The front edge of a robot's washable mop pad frays and catches on tile joints unless something finishes it. The pad's edge lies 66 mm behind the robot's centre. Above it is a flat plate, 3 mm off the floor, whose tongue is 186 wide and starts 57 behind the centre. Water drips onto the pad 69 behind the centre. The edging is sewn to the pad, is washed with it, and leads over joints and crumbs at 0.3 m/s. One to a pad, 500,000 a year.

It has to survive washing and sewing, so it is a strip of fabric like the pad, cut from sheet with a straight die. Cut cold, its own front edge would fray as the pad's does. So the fabric is polyester, and the die is heated to melt the threads together along the cut.

The strip is 184 long, 1 short of the tongue at each end, so it doesn't show or snag beyond the plate. It is 8 wide and fills the room from the pad's edge to 1 behind the tongue's front. That is enough for a seam, and it stays ahead of the drips, so the water goes into the pad.

The pad itself must press on the floor, but its leading edge must not. The strip is therefore 2.5 thick. Lying against the plate, it runs 0.5 above the floor and passes over tile joints. Only its seam holds it up, so whether it sags when wet is to be tested.

The part in CadQuery (millimetres):

```python
"""Pad hem. The origin lies under the robot's centre, level with the strip's underside, which is 0.5 above the floor; +y is the robot's rear."""

import cadquery as cq

HEM_HALF = 93
HEM_FRONT = 57
MOP_Z = 3
HEM_W = 8


def make_pad_hem():
    return (
        cq.Workplane("XY", origin=(0, HEM_FRONT + 1 + HEM_W / 2, 0))
        .rect(2 * (HEM_HALF - 1), HEM_W)
        .extrude(MOP_Z - 0.5)
    )


result = make_pad_hem()
```
